This part carries the exchangeable scale plate of a panel meter and shuts off the movement behind it. Origin: centre of the face, on the plane under the plate; x right, y up, z to the reader.

The plate is 58 wide and 0.46 thick. It drops in through a case slot above y = 32, open from z = -2.8 to 1.0, and ends at y = 30 with a lip reaching z = -2.4. Its left edge steps in by 1 mm at 45 degrees, from y = -9 to -10. It must sit without play, and a reversed plate must stop early.

The case leaves 63.8 square, with ledges at (±31, ±18), z = -1.2. The mask presses at z = 0.7. Two posts end at z = -3.2, at (24.3, 5.4) and (-5.4, -24.3), for 2.2 mm screws with heads 4.2 × 1.8.

The pointer's crank turns about (15.5, -15.5) within radius 3.3. The pointer is already fitted when this part goes in. Make 50,000 a year.

Ramp, rails and screw wells in one piece mean a moulding; white ABS suits it, since some of it shows. The plate is 1.2 mm thick, with rails 0.7 mm high up to the mask.

From y = 24 the bed falls away at 30 degrees to a depth of 3.4 mm. Wherever the scale enters the slot, it lands on this ramp and climbs to its bed instead of diving into the movement. A 45 degree step in the left rail catches the scale's shoulder and wedges it against the right rail. A reversed scale has no matching shoulder there and stops on the step.

The pivot's slot is 7.2 mm wide, 0.3 mm clear of the crank, and open at the lower right corner so that the dial slides in under the pointer. The screws sit in wells 2 mm deep, which leaves their heads 0.2 mm below the scale. The core forms all of this without slides.

The model, in CadQuery:

```python
"""Backing dial."""

from math import radians, tan
import cadquery as cq

Z_MASK = -1.8
Z_DIAL = -2.5
BEZEL = 72
FACE = 55
PIVOT = 15.5
NOTCH_R = 3.6
THIN = 1.2
DRAFT = 0.5
BODY_DRAFT = 1.5
FIT = 0.15
DIAL = 63.4
DIAL_T = 1.2
WELL_D = 4.6
WELL_H = 2
GATE_ROOM = 0.5
SCALE = 58
KEY_W = 1
KEY_Y = -9
RAMP_Y = 24
RAMP_H = 3.4
RAMP_ANGLE = 30
PILLAR_X = 21
PILLAR_Y = 8.5
CLEAR = 2.4
AXLE = (PIVOT, -PIVOT, 0)
MOVEMENT = cq.Workplane("XY", origin=AXLE).transformed(rotate=(0, 0, 45))
PILLARS = [(s * PILLAR_X, PILLAR_Y) for s in (1, -1)]


def turned(*half_section):
    """A solid of revolution about z, from (radius, z) corners."""
    return cq.Workplane("XZ").polyline(half_section).close().revolve(360, (0, 0, 0), (0, 1, 0))


def pivot_slot(length):
    """The round-ended slot that runs from the spindle toward the corner."""
    return (
        cq.Workplane("XY", origin=AXLE)
        .transformed(rotate=(0, 0, -45))
        .center(length / 2, 0)
        .slot2D(length + 2 * NOTCH_R, 2 * NOTCH_R)
    )


def ramp(drop):
    """All that lies in front of the dial's bed and its ramp, or of a face so much further back."""
    start = RAMP_Y - drop * tan(radians(RAMP_ANGLE / 2))
    end = start + RAMP_H / tan(radians(RAMP_ANGLE))
    return (
        cq.Workplane("YZ")
        .polyline([(-BEZEL, 1), (-BEZEL, -drop), (start, -drop), (end, -drop - RAMP_H), (BEZEL, -drop - RAMP_H), (BEZEL, 1)])
        .close()
        .extrude(BEZEL, both=True)
    )


def scale_bed():
    """The room between the dial's rails. A step in the left one wedges the scale against the right one, and stops a scale that is back to front."""
    right, step, flare = SCALE / 2, KEY_W - SCALE / 2 - FIT, DIAL / 2 + 0.5
    left = foot = -SCALE / 2 - 2 * FIT
    return (
        cq.Workplane("XY", origin=(0, 0, -RAMP_H))
        .polyline([(step, foot), (right, foot), (right, FACE / 2), (right + 0.7, flare), (left - 0.5, flare), (left, FACE / 2),
                   (left, KEY_Y + 2 * FIT), (step, KEY_Y - KEY_W + FIT)])
        .close()
        .extrude(RAMP_H + 1, taper=-DRAFT)
        .intersect(ramp(0))
    )


plan = cq.Sketch().rect(DIAL, DIAL - GATE_ROOM).vertices().fillet(2).reset()
back = cq.Workplane("XY", origin=(0, GATE_ROOM / 2, -DIAL_T))  # the lower edge leaves room for the gate's mark
plate = back.placeSketch(plan).extrude(DIAL_T + Z_MASK - Z_DIAL, combine=False)

# wells for two screws, under the scale
well = turned((0, 0), (WELL_D / 2 + THIN, 0), (WELL_D / 2 + THIN - 0.1, -WELL_H - DIAL_T), (0, -WELL_H - DIAL_T)).val()
wells = MOVEMENT.pushPoints(PILLARS).eachpoint(lambda place: well.moved(place), useLocalCoordinates=True)

dial = (
    back.placeSketch(plan)
    .extrude(-RAMP_H, combine=False, taper=BODY_DRAFT)
    .intersect(ramp(DIAL_T))  # the ramp shuts off the movement, and leads the scale from the slot onto its bed
    .union(plate)
    .cut(scale_bed())
    .cut(pivot_slot(FACE / 2).extrude(DIAL_T, both=True))  # open at the corner, to pass under the pointer
    .union(wells)
    .copyWorkplane(MOVEMENT)
    .pushPoints(PILLARS)
    .cboreHole(CLEAR, WELL_D, WELL_H)
)

result = dial
```
